The operator of a rail transfer car walks beside it with a hand control on a coiled lead. When not in use, both must stow inside the car's side, where passing trucks can't catch them.

Datum: the car's middle lines and the rail head. The side skirt's inner face lies 1084 to the side. It has an opening 250 wide, centred 790 ahead, from 420 high up to the skirt's top edge at 525. Behind it are a girder at 860 to the side, ribs at 600 and 1050 ahead and, running through both ribs, a cable conduit 34 in diameter, centred 930 to the side and 460 high.

The control is 170 x 66 x 44, with keys 5 high and a stop button 16 high at one end. Its coil is 64 thick and about 120 long. The 8 mm lead arrives from the cabinet, through the rib at 600, at 1010 to the side and 380 high; its grommet needs a hole of 20. Twelve a year.

The skirt's edge at 420 serves as the lip, so the pocket only has to reach deep enough below it. Control and keys take 49 mm and the coil 64 on top, 113 in all; the stop button stands beside the coil. The floor lies at 298, 122 below the lip, so nothing hangs out.

Inside it is 250 wide, flush with the opening's sides, and 122 deep from the skirt to its back. Beside the 66 mm control that leaves 56 for fingers. The back's outer face comes to 959 to the side, 12 clear of the conduit.

I laser-cut it from 3 mm S235 and fold it into a pan with four flanges. The flanges meet at the corners for welding, and those at the sides and bottom are welded to the skirt's inner face. At this number a drawn box would never pay for its die.

The lead's 20 mm hole is in the side wall toward the cabinet, in line with its way through the rib.

The part in build123d (millimetres):

```python
"""Pendant pocket. The origin is the middle of its back's outer face, 790 ahead, 959 to the side and 410 above the rail head; x points ahead, y up and z out to the skirt."""

from build123d import *

WIDTH = 2200
DECK_HEIGHT = 700
DECK_T = 25
BAND_H = 150
SKIRT_T = 6
SKIRT_INSET = 10
POCKET_W = 250
POCKET_DEPTH = 125
POCKET_H = 230
POCKET_T = 3
FRAME_TOP = DECK_HEIGHT - DECK_T
SKIRT_TOP = FRAME_TOP - BAND_H
SKIRT_Y = WIDTH / 2 - SKIRT_INSET
PENDANT_LEAD = (1010, 380)
SIDES = (-1, 1)


def folded(points, thickness, radius, plane=Plane.XY):
    """The section of a folded sheet. The points follow its outer face and turn left at every bend."""
    line = [Vector(*p) for p in points]
    normals = [(b - a).normalized().rotate(Axis.Z, 90) for a, b in zip(line, line[1:])]
    inner = [p + (m + n) * (thickness / (1 + m.dot(n))) for p, m, n in zip(line, normals[:1] + normals, normals + normals[-1:])]
    with BuildSketch(plane) as section:
        with BuildLine():
            FilletPolyline(*line, radius=radius + thickness)
            FilletPolyline(*inner, radius=radius)
            Line(line[0], inner[0])
            Line(line[-1], inner[-1])
        make_face()
    return section.sketch


def pan(width, height, depth, thickness):
    """A sheet on z = 0 with four flanges folded up, which meet corner to corner for a weld."""
    with BuildPart() as sheet:
        for plane, span, run in ((Plane.XZ, width, height), (Plane.YZ, height, width)):
            outline = [(-span / 2, depth), (-span / 2, 0), (span / 2, 0), (span / 2, depth)]
            extrude(folded(outline, thickness, thickness, plane), run / 2 - 2 * thickness, both=True)
            with BuildSketch(plane) as flanges:
                with Locations(*[(s * (span - thickness) / 2, depth / 2 + 1.5 * thickness) for s in SIDES]):
                    Rectangle(thickness, depth - 3 * thickness)
            extrude(flanges.sketch, run / 2 - thickness - 0.2, both=True)
    return sheet.part


with BuildPart() as pocket:
    add(pan(POCKET_W + 2 * POCKET_T, POCKET_H, POCKET_DEPTH, POCKET_T))
    lead = (-POCKET_W / 2, PENDANT_LEAD[1] - SKIRT_TOP + POCKET_H / 2, POCKET_DEPTH - SKIRT_Y + SKIRT_T + PENDANT_LEAD[0])
    with Locations(Location(lead, (0, 90, 0))):
        Hole(20 / 2, POCKET_T + 1)

result = pocket.part
```
